Between the main spar and the rear web of a drone's wing, 230 mm from the root, the skins need a support that holds them to a NACA 4416 section of 304 mm chord. The spar's rear face is 118 mm behind the leading edge, the rear web's front face 99 mm further aft, and both skins are 1.5 mm thick; the spar's web is 6 mm thick with a slot 8.2 mm high and 6.6 mm wide, and a wooden block covers the front of that slot. Air load on this strip is about 50 N, servo leads with 10 × 6 mm plugs must pass close behind the spar, and two per aircraft make 80 a year.

A flat rib cut by laser from 6 mm birch plywood follows the section exactly and gives each skin a 6 mm wide bond. The load is small: 50 N over a rib some 45 mm high at the spar and 27 mm at the rear web.

Without its tab the rib is 98.8 mm long, which leaves a few tenths between spar and rear web for epoxy. With the tab it measures 101.9 mm, more than the 99 mm gap, so it is pushed into the spar from behind before the rear web goes in. A tab 8 mm high locates it in the spar's slot. The tab goes only about 3 mm in, half the web's thickness, as on the wing's other rear ribs: 940 mm from the root, a nose rib's tab takes the front half of the same slot. Here 3 mm is enough to locate the rib, and the tab stays clear of the block.

One 22 mm hole, with nearly 3 mm of plywood between it and the spar, lets the leads through. Their plugs measure under 12 mm across the corners, so they pass without being taken off. The rib is still 44 mm high there and keeps about 11 mm above and below the hole.

The part in FreeCAD (millimetres):

```python
"""Rear rib B. x runs aft, with the wing's leading edge at x = 1124.6 here; z runs up from the chord line, and y = 0 is the middle of the plywood."""

import math
import FreeCAD as App
import Part
from FreeCAD import Vector

UP, DOWN = 1, -1
BOND = 0.15  # epoxy line between a skin and what it lies on
ROOT_LE = 1091
ROOT_CHORD = 341
WING_THICK, WING_CAMBER = 0.16, 0.04  # NACA 4416
PLY = 6
THIN_PLY = 4
SKIN = 1.5
SPAR_X = 1225
SPAR_SWEEP = 0.064
REAR_RIBS = (59, 230, 556, 940)
RIB_TAB = 8
WEB_AHEAD = 18  # the rear web stands this far ahead of the hinge

# Lines are (x at y = 0, sweep)
LEAD = (ROOT_LE, 0.146)
TRAIL = (ROOT_LE + ROOT_CHORD, -0.014)
HINGE = (1357, 0.021)
BLUNT = SKIN + 0.1  # half the thickness of the trailing edge


def spread(start, end, steps):
    return [start + (end - start) * k / steps for k in range(steps + 1)]


def aerofoil(along, chord, side, thick, camber, edge):
    """Height of a NACA four-digit section over its chord line; the trailing edge is 2 x edge thick."""
    f = max(along / chord, 0)
    half = 5 * thick * (0.2969 * math.sqrt(f) - 0.126 * f - 0.3516 * f ** 2 + 0.2843 * f ** 3 - 0.1036 * f ** 4)
    mean = camber * (1 - ((f - 0.4) / (0.4 if f < 0.4 else 0.6)) ** 2)
    return chord * (mean + side * half) + side * edge * f


def edge(y):
    return LEAD[0] + LEAD[1] * y


def chord(y):
    return TRAIL[0] + TRAIL[1] * y - edge(y)


def hinge_x(y):
    return HINGE[0] + HINGE[1] * y


def height(x, y, side):
    return aerofoil(x - edge(y), chord(y), side, WING_THICK, WING_CAMBER, BLUNT)


def line(side, y, s):
    x = edge(y) + chord(y) * s * s
    return x, height(x, y, side)


def inside(station, spots, side, depth, thick=0.0):
    """Points of a section that lie depth under the skin; a plate of that thickness clears it on both faces."""
    points = []
    for s in spots:
        here, before, after = (complex(*line(side, station, v)) for v in (s, max(s - 1e-3, spots[0]), min(s + 1e-3, spots[-1])))
        out = 1j * side * (after - before) / abs(after - before)
        lean = ((complex(*line(side, station + 0.5, s)) - complex(*line(side, station - 0.5, s))) / out).real
        point = here - out * (depth * math.hypot(1, lean) + thick / 2 * abs(lean))
        points.append((point.real, point.imag))
    return points


def spline(points):
    curve = Part.BSplineCurve()
    curve.interpolate(Points=points, Parameters=[float(k) for k in range(len(points))])
    return curve.toShape()


def rib_outline(y, thick, x0, x1, depth=SKIN + BOND):
    """From x0 to x1, on the near face of the plywood."""
    spots = spread(*(math.sqrt((x - edge(y)) / chord(y)) for x in (x0, x1)), 18)
    runs = []
    for side in (UP, DOWN):
        run = inside(y, spots, side, depth, thick)
        run[0], run[-1] = (x0, run[0][1]), (x1, run[-1][1])
        runs.append([Vector(x, -thick / 2, z) for x, z in run])
    upper, lower = runs
    return Part.Face(Part.Wire([
        spline(upper[::-1]),
        Part.LineSegment(upper[0], lower[0]).toShape(),
        spline(lower),
        Part.LineSegment(lower[-1], upper[-1]).toShape(),
    ]))


def middle(x, y):
    return (height(x, y, UP) + height(x, y, DOWN)) / 2


def web_front(y):
    return hinge_x(y) - WEB_AHEAD - THIN_PLY / 2 - 0.3


def spar_x(y):
    return SPAR_X + SPAR_SWEEP * y


def spar_tab(y, u0, u1):
    """A rib's tab."""
    z = middle(spar_x(y), y)
    return Part.makeBox(u1 - u0, PLY, RIB_TAB, Vector(u0, -PLY / 2, z - RIB_TAB / 2))


y = REAR_RIBS[1]

d = round(chord(y) / 14)
x = spar_x(y) + PLY + d / 2
hole = Part.makeCylinder(d / 2, PLY + 2, Vector(x, -PLY / 2 - 1, middle(x, y)), Vector(0, 1, 0))

rib = rib_outline(y, PLY, spar_x(y) + PLY / 2 + 0.2, web_front(y) + 0.15).extrude(Vector(0, PLY, 0))
rib = rib.cut(hole)
rib = rib.fuse(spar_tab(y, spar_x(y) + 0.1, spar_x(y) + PLY / 2 + 1)).removeSplitter()

result = rib
Part.show(result)
```
